Two knuckles in each poseable hand share one hinge pin, so we need 200 a year.

The nylon fork is 15 mm wide overall. Measured from its near face, the near cheek runs from 0 to 4.7 mm, the tongue from 4.9 to 10.1 and the far cheek from 10.3 to 15. All three bores are reamed to 7 mm H7, and the outer 0.8 mm at each face of the fork is opened to 8 mm, as a visible ring. The tongue's bore has a 0.3 mm lead-in at each end.

The tongue turns up to 90 degrees on the pin, and the pin must not turn or creep out. A spring holds the tongue against it with up to 37 N, and the pin's surface is part of the friction brake. When someone pushes the fingertip against its stop, the tongue loads the pin with about 280 N.

Both ends show, flush with the fork, and should look satin silver. The workshop must be able to push the pin out again from the far side. Nothing may squeeze the fork's cheeks together.

One plain diameter cannot both grip and slide, so the pin is stepped.

Its first 4.2 mm is a seat of 7.04 mm, which grips the near cheek below the open ring. It stops 0.5 mm short of the slot, so the press fit never touches the tongue. The remaining shank is 6.95 mm and slides through the tongue and far cheek by hand. With no head or nut, nothing draws the cheeks together, and a push on the plain end frees the pin once the short seat is out.

The pin is 15 mm long, flush at both faces. Each end has a lead-in 0.25 mm deep and 0.5 mm long, which centres the tongue's bore on the way in.

I turn it from 6061-T6 bar and knurl the seat against rotation. A smooth seat would hold by its 0.04 mm of press alone, which slackens as the nylon creeps. The knurl is straight, from 1.2 to 3.2 mm below the near face, and its 44 crests, at a pitch of 0.5 mm, stand 0.1 mm proud of the seat and bite into the near cheek. Strength is no issue: 280 N over 7 x 4.6 mm of tongue is about 9 MPa. Anodising gives the silver look and a hard face for the nylon to rub on.

The part in build123d (millimetres):

```python
"""Small base pin. The origin lies on its seat end, at the fork's near face, and the pin points to -z."""

from collections import namedtuple
from build123d import *

Brake = namedtuple("Brake", "wire outer coils free fitted pad hole")
BRAKE = Brake(0.7, 3.5, 6, 9, 7, 3.2, 3.7)
Knuckle = namedtuple("Knuckle", "radius width edge tongue eye tail pin heel travel opening brake slant")
SMALL_MCP = Knuckle(7.3, 15, 2, 5.2, 6.6, 8.7, 7, 4.7, 90, 90, BRAKE, 2)
SIDE_GAP = 0.2  # between a tongue and each cheek
PIN_PRESS, PIN_PLAY = 0.04, 0.05  # the seat over nominal, the shank under it
PIN_LEAD, PIN_TAPER, PIN_STEP = 0.25, 0.5, 0.3  # each end's lead-in, across and along, and the ramp from shank to seat
KNURL_FROM, KNURL_LENGTH = 1.2, 2  # a straight knurl on the seat keeps the pin from turning
KNURL_RISE, KNURL_CRESTS = 0.1, 44  # its crests over the seat, at a pitch of 0.5; the furrows rolled between them are not drawn


def seat_length(k):
    """A pin's seat ends inside the near cheek."""
    return (k.width - k.tongue) / 2 - SIDE_GAP - PIN_TAPER


def pin(size, length, seat):
    r, shank = (size + PIN_PRESS) / 2, (size - PIN_PLAY) / 2
    with BuildPart() as part:
        with BuildSketch(Plane.XZ):
            Polygon((0, 0), (0, -length), (shank - PIN_LEAD, -length), (shank, PIN_TAPER - length), (shank, -seat - PIN_STEP), (r, -seat),
                    (r, -PIN_TAPER), (r - PIN_LEAD, 0), align=None)
        revolve(axis=Axis.Z)
        with BuildSketch(Plane.XY.offset(-KNURL_FROM)):
            with PolarLocations(r, KNURL_CRESTS):
                Polygon((KNURL_RISE, 0), (-KNURL_RISE, 2 * KNURL_RISE), (-KNURL_RISE, -2 * KNURL_RISE), align=None)
        extrude(amount=-KNURL_LENGTH)
    return part.part


k = SMALL_MCP

result = pin(k.pin, k.width, seat_length(k))
```
